- Clamps the inner rings of two 8 mm screw bearings through a ground collar, 12 mm in diameter.
- Goes on an M8 x 0.75 shaft thread that ends 7 mm beyond the collar's face (the datum).
- Must not loosen as the shaft reverses at up to 720 rpm, and must come off again without a spoiled thread.
- Thrust up to 340 N, either way, besides the bearings' preload.
- Room: a ring of fixed screw heads leaves 23 mm in diameter; a coupling starts 9 mm from the datum. A fixed plate ends 0.5 mm behind the datum.
- Fitted with an open spanner, after the screw heads but before the coupling.
- Clean indoor air, some grease.
- 150 a year.

A nut that reverses with its shaft needs a lock, but a hard screw tip would bruise the fine thread. So one M3 hole runs in from the side, for a 3 mm set screw over a 1 mm brass pad. Thread radius, pad and screw add up to 8 mm, and a 17 mm outside diameter just buries them. It also clears the fixed screw heads by 3 mm all round.

The nut is 6.5 long, which gives more than eight turns of thread and stays 2.5 short of the coupling. Two flats, 14 apart, take the spanner.

It is turned from C45. The bearing face and the thread are cut in one chucking, because a face out of square would tilt the inner rings. Flats and side hole follow, and the nut is blackened against rust.

The part in CadQuery (millimetres):

```python
"""Locknut."""

import cadquery as cq

M3_D = 3
M8_FINE_D = 8
LEAD_IN = 0.4
LOCKNUT_D = 17
LOCKNUT_L = 6.5
LOCKNUT_AF = 14

nut = (
    cq.Workplane("XY")
    .circle(LOCKNUT_D / 2)
    .extrude(LOCKNUT_L)
    .faces("<Z or >Z")
    .chamfer(LEAD_IN)
    .intersect(
        cq.Workplane("XY").box(LOCKNUT_AF, LOCKNUT_D + 1, LOCKNUT_L, centered=(True, True, False))
    )
    .cut(cq.Workplane("XY").circle(M8_FINE_D / 2).extrude(LOCKNUT_L))
    .cut(
        cq.Workplane("XZ", origin=(0, 0, LOCKNUT_L / 2))
        .circle(M3_D / 2)
        .extrude(-LOCKNUT_D)
    )
)

result = nut
```
